On the far side of a robot's elbow, this plate fills the space between the face of a 32 mm hub, 24 mm from the arm's middle plane, and a rod bracket whose inner face is at 33.5 mm; it fits an 18 mm spigot on the elbow axis, four M2.5 screws at ±8 by ±10 mm, and the end of a cross bar 35 to 49 mm ahead of the axis and 25.5 mm out. With the forearm level, the bar reaches from 3 mm below the axis to 13.5 mm above it. Two M3 cap screws hold it, 44 mm ahead and 1.7 and 8.9 mm above the axis, with their heads under the bracket; the button head of the side rod's M3 screw stands 1.65 mm in from the bracket, 36.5 mm ahead and level with the axis. It carries a grooved wheel, 12 × 4 mm with a 3 mm bore, 64.5 mm ahead and 11.5 mm below the axis with the forearm level, its inner face 46.8 mm out; a 1 mm cord turns back round it, pulls toward the hand with up to 90 N and sometimes goes slack. Three degrees past straight, the plate also stops the arm against a fixed face of the upper arm (with the whole arm hanging down, 15 mm above the axis and 23 mm or more behind it; it reaches no more than 14 mm out from the middle plane), with up to 280 N when the arm's weight and its muscle press together. Five are made a year.

The plate joins a spacer, a wheel carrier and an end stop in one piece of awkward shape. At five a year, laser-sintered PA12 makes it in one go, lying flat.

The general wall is 5 mm. Pads fill the space to the bracket, 9.5 mm at the hub and 8 mm at the cross bar; the bracket lies in a recess 1.5 mm deep and so can't turn.

The wheel stands almost 12 mm outside the plate's face. On a screw held at one end, 90 N would tilt it, so it runs between two cheeks, the outer one 4 mm thick. An M3 screw passes through both into a metal insert, melted in from the inside so that the screw draws it home. The wheel's room is only 0.3 mm larger all round and open toward the hand, so a slack cord can't leave the groove. A rib under the bracket ties the cheeks back.

The stop is a block on a sleeve round the hub, 3.7 mm thick.

CAD program (build123d, mm):

```python
"""Far plate. It carries the straightening stop, and the grooved wheel (return idler) between two cheeks.
Origin on the elbow axis, in the arm's middle plane; X toward the hand, Z up with the forearm level. The far side is at negative Y."""

import math
from build123d import *

OVERRUN = 3  # hard stops lie this far past the ranges
SIDES = (1, -1)
CLEARANCE = {2: 2.4, 2.5: 2.9, 3: 3.4, 4: 4.5, 5: 5.5}
CAP_HEAD = {2: (3.8, 1.5), 2.5: (4.5, 2), 3: (5.5, 2.5), 5: (8.5, 4)}  # ISO 4762: diameter, key
BUTTON_HEAD = {3: (5.7, 1.65, 2), 4: (7.6, 2.2, 2.5)}  # ISO 7380: diameter, height, key
POST_END = 18
FOOT_FLOOR = 3
IDLER_D = 12
IDLER_W = 4
IDLER_HUB = 5.2
HOOD_GAP = 0.3
IDLER_ROOM, IDLER_SLOT = IDLER_D / 2 + HOOD_GAP, IDLER_W + 2 * HOOD_GAP
HUB_D = 32
HUB_HALF = 24
HUB_SPIGOT_D = 18
PLATE_LAYERS = (HUB_HALF, 30, 32, 35)  # on the hub, inside of the general wall, not used here, face
REAR_RIM_R = 21.5
SECTOR_CHIN = -18.5
SECTOR_LOBE = [(36, SECTOR_CHIN), (47, -33), (58, -18)]
FAR_PLATE_TOP = 18
RETURN_IDLER, RETURN_HOOD_R = (64.5, -11.5), 8
RETURN_Y, RETURN_CHEEK = 46.8, 4  # the wheel's inner face; the cheek outside it
RETURN_RIB = 22  # it starts here, under the bracket
HEEL_SLEEVE_R = 20  # round the hub, it carries the straightening stop
HEEL_BLOCK, HEEL_BLOCK_Y = [(13, 0), (29.5, 0), (28.5, -8), (17, -20), (13, -20)], 7  # straightening stop, with the arm hanging down: distance behind the axis, height from the fixed face; its inner end, from the middle plane
BRACKET_Y = 33.5
BRACKET_HALF = [(-12, 13.5), (13.5, 13.5), (13.5, 8.7), (41, 8.7), (41, 14.3), (56, 14.3)]
BRACKET_END = BRACKET_HALF[-1][0]
BRACKET_SCREWS = [(8 * a, 10 * b) for a in SIDES for b in SIDES]
BRACKET_CORNER = 1.6
ROD_SCREW_S = 36.5
BAR_S, BAR_W, BAR_LET_IN = (35, 49), (-3, 13.5), 1.5  # cross bar
BAR_SCREW_S = 44
BAR_ROWS = (1.7, 8.9)  # heights of the cross bar's two screws
BAR_SCREW_SEAT = 30
BOTTOM = (Align.CENTER, Align.CENTER, Align.MIN)
TOP = (Align.CENTER, Align.CENTER, Align.MAX)
X, Y, Z = Vector(1, 0, 0), Vector(0, 1, 0), Vector(0, 0, 1)


def frame(at=(0, 0, 0), z=Z, x=None):
    """The place at a point whose Z axis runs along z."""
    return Location(Plane(at, x_dir=x, z_dir=z))


def polar(radius, degrees):
    return radius * math.cos(math.radians(degrees)), radius * math.sin(math.radians(degrees))


def both_sides(half):
    """An outline from its half, mirrored about X."""
    return half + [(x, -y) for x, y in reversed(half)]


def bore(d, depth):
    """A hole down the -Z of each current place."""
    Cylinder(d / 2, depth, align=TOP, mode=Mode.SUBTRACT)


def side_plane(y):
    """The forearm's side view at Y = y. Its normal points to the far side."""
    return Plane.XZ.offset(-y)


def seen_from_forearm(bend, points):
    """Points (x, z) of the upper arm, in the forearm's side view at that bend of the elbow."""
    c, s = polar(1, bend - 90)
    return [(z * s - x * c, x * s + z * c) for x, z in points]


def bracket_outline(play=0):
    with BuildSketch(mode=Mode.PRIVATE) as outline:
        Polygon(*both_sides(BRACKET_HALF)[::-1], align=None)
        fillet(outline.vertices(), BRACKET_CORNER)
        if play:
            offset(amount=play)
    return outline.sketch


def plate_outline(front, rim=REAR_RIM_R):
    """The plate's body: the rim behind the axis and the flat chin, up to a given front."""
    with BuildSketch(mode=Mode.PRIVATE) as outline:
        Circle(rim)
        Polygon((2, 0.2 - rim), (SECTOR_LOBE[0][0], SECTOR_CHIN), (BRACKET_END - 8, SECTOR_CHIN), (BRACKET_END, -BRACKET_HALF[-1][1]), *front, align=None)
    return outline.sketch


def plate_fixings(side):
    """What holds a side plate between hub, cross bar and bracket."""
    face = PLATE_LAYERS[-1]
    extrude(side_plane(side * face) * bracket_outline(0.15), amount=side * (face - BRACKET_Y), mode=Mode.SUBTRACT)
    with Locations((sum(BAR_S) / 2, 0, sum(BAR_W) / 2)):
        Box(BAR_S[1] - BAR_S[0] + 0.3, 2 * (HUB_HALF + BAR_LET_IN), BAR_W[1] - BAR_W[0] + 0.3, mode=Mode.SUBTRACT)
    outward = lambda s, w, y=BRACKET_Y: frame((s, side * y, w), side * Y)
    with Locations(outward(0, 0)):
        bore(HUB_SPIGOT_D + 0.2, face)
    with Locations(*[outward(s, w) for s, w in BRACKET_SCREWS]):
        bore(CLEARANCE[2.5], face)
    with Locations(*[outward(BAR_SCREW_S, w) for w in BAR_ROWS]):
        bore(CAP_HEAD[3][0] + 0.5, BRACKET_Y - BAR_SCREW_SEAT)
        bore(CLEARANCE[3], face)
    with Locations(outward(ROD_SCREW_S, 0)):  # room for the head of the side rod's screw
        bore(BUTTON_HEAD[3][0] + 0.7, 2)


HEEL_OUTLINE = seen_from_forearm(-OVERRUN, [(x, POST_END - FOOT_FLOOR + z) for x, z in HEEL_BLOCK])
INSERT_D, INSERT_L = 4, 6


def return_seat(y):
    """A place on the return idler's axis, so far out; its Z points outward."""
    return frame((RETURN_IDLER[0], -y, RETURN_IDLER[1]), -Y, X)


RETURN_FACE = RETURN_Y + IDLER_W + HOOD_GAP + RETURN_CHEEK

inner, flange, _, face = PLATE_LAYERS
s, w = RETURN_IDLER
under = -BRACKET_HALF[-1][1]
with BuildPart() as plate:
    with BuildSketch(side_plane(-flange)):
        add(plate_outline([(BRACKET_END, FAR_PLATE_TOP - 4), (BRACKET_END - 4, FAR_PLATE_TOP), (2, REAR_RIM_R - 0.1)]))
        Polygon((BRACKET_END - 8, SECTOR_CHIN), (s, w - RETURN_HOOD_R + 0.1), (s, w + RETURN_HOOD_R - 0.1), (BRACKET_END - 8, FAR_PLATE_TOP - 4), align=None)
    extrude(amount=face - flange, dir=-Y)
    with BuildSketch(side_plane(-inner)):  # pads for the hub and the cross bar
        Circle(HEEL_SLEEVE_R)
        with Locations((sum(BAR_S) / 2, sum(BAR_W) / 2)):
            RectangleRounded(BAR_S[1] - BAR_S[0] + 4, BAR_W[1] - BAR_W[0] + 4, 2)
    extrude(amount=face - inner, dir=-Y)
    with BuildSketch(side_plane(-HEEL_BLOCK_Y)) as heel:
        Polygon(*HEEL_OUTLINE, align=None)
        fillet(heel.vertices(), 1)
        Circle(HEEL_SLEEVE_R)
        Circle(HUB_D / 2 + 0.3, mode=Mode.SUBTRACT)
    extrude(amount=flange - HEEL_BLOCK_Y + 2, dir=-Y)
    with Locations(return_seat(flange)):
        Cylinder(RETURN_HOOD_R, RETURN_FACE - flange, align=BOTTOM)
    with BuildSketch(Plane.XY.offset(under - HOOD_GAP)):  # the rib
        Polygon((RETURN_RIB, -face), (BRACKET_END - 8, -RETURN_FACE), (s, -RETURN_FACE), (s, -face), align=None)
    extrude(amount=under - HOOD_GAP - SECTOR_CHIN, dir=-Z)
    with BuildSketch(Plane(return_seat(RETURN_Y - HOOD_GAP))):  # the wheel's room, open toward the hand
        SlotCenterPoint((RETURN_HOOD_R, 0), (0, 0), 2 * IDLER_ROOM)
    extrude(amount=IDLER_SLOT, mode=Mode.SUBTRACT)
    for y, align in ((RETURN_Y, TOP), (RETURN_Y + IDLER_W, BOTTOM)):  # bosses for its inner ring
        with Locations(return_seat(y)):
            Cylinder(IDLER_HUB / 2, HOOD_GAP, align=align)
    plate_fixings(-1)
    with Locations(return_seat(RETURN_FACE)):
        bore(CLEARANCE[3], RETURN_FACE)
    with Locations(return_seat(flange + INSERT_L)):  # the insert goes in from the inside, so that the screw draws it against its floor
        bore(INSERT_D, INSERT_L)

result = plate.part
```
